- Where: on the head of the air cylinder that raises a balancing arm. A stop rod is hinged there and ends the arm's travel both ways.
- Two of these parts stand side by side on a flat steel plate, 22 mm apart, and hold the rod's pin between them. On the side away from the cylinder's piston rod, the plate ends 17 mm from the pin's axis.
- The pin is 15.95 mm in diameter.
- The rod's eye is 21 mm wide with an outside radius of 19 mm. It must swing clear of the plate.
- When the loaded arm runs onto its buffer, the rod pushes or pulls with about 6 kN, shared by the pair.
- The rod swings a few degrees in use.
- Yearly need: 120.

Each lug takes 3 kN. A plate with an eye does that, so it is laser-cut from 7.94 mm S355, welded to its base, and the pair then reamed in line to 16 mm. Reaming after welding matters because the pin has only 0.05 mm of play.

The eye's centre is 32 mm above the foot. The rod's eye needs 19, which leaves 13 mm under it. Round the hole the lug has a 17 mm radius. Beside the hole there remain (34 − 16) × 7.94 = 143 mm², so a pull of 3 kN gives 21 MPa; the pin presses the hole with 24 MPa.

The foot is 38 mm wide, a little more than the eye. It overhangs the plate's edge by 19 − 17 = 2 mm, so that end gets no fillet. A 6 mm fillet along each face, 36 mm long, is enough: the two have 2 × 36 × 4.2 = 302 mm² of throat, and 3 kN gives 10 MPa there. Straight flanks run from the foot tangent to the round end, so no notch sits above the weld.

The part in build123d (millimetres):

```python
"""Limiter lug."""

import math
from functools import cache
from build123d import *

T8 = 7.94
LIMITER_H = 32
LIMITER_LUG_W = 38
LIMITER_D = 16
LEVER_R = 17


def holes(points, d):
    """Round holes in the open sketch."""
    with Locations(*points):
        Circle(d / 2, mode=Mode.SUBTRACT)


def eye_plate(base, height, radius, hole, thickness):
    """A lug that stands on y = 0 between base[0] and base[1], with its eye at (0, height)."""
    with BuildPart() as lug:
        with BuildSketch():
            flanks = []
            for x, side in zip(base, (1, -1)):
                angle = math.atan2(-height, x) - side * math.acos(radius / math.hypot(x, height))
                flanks.append((radius * math.cos(angle), height + radius * math.sin(angle)))
            with BuildLine():
                Polyline(flanks[0], (base[0], 0), (base[1], 0), flanks[1])
                ThreePointArc(flanks[1], (0, height + radius), flanks[0])
            make_face()
            holes([(0, height)], hole)
        extrude(amount=thickness)
    return lug.part


@cache
def make_limiter_lug():
    return eye_plate((-LIMITER_LUG_W / 2, LIMITER_LUG_W / 2), LIMITER_H, LEVER_R, LIMITER_D, T8)


result = make_limiter_lug()
```
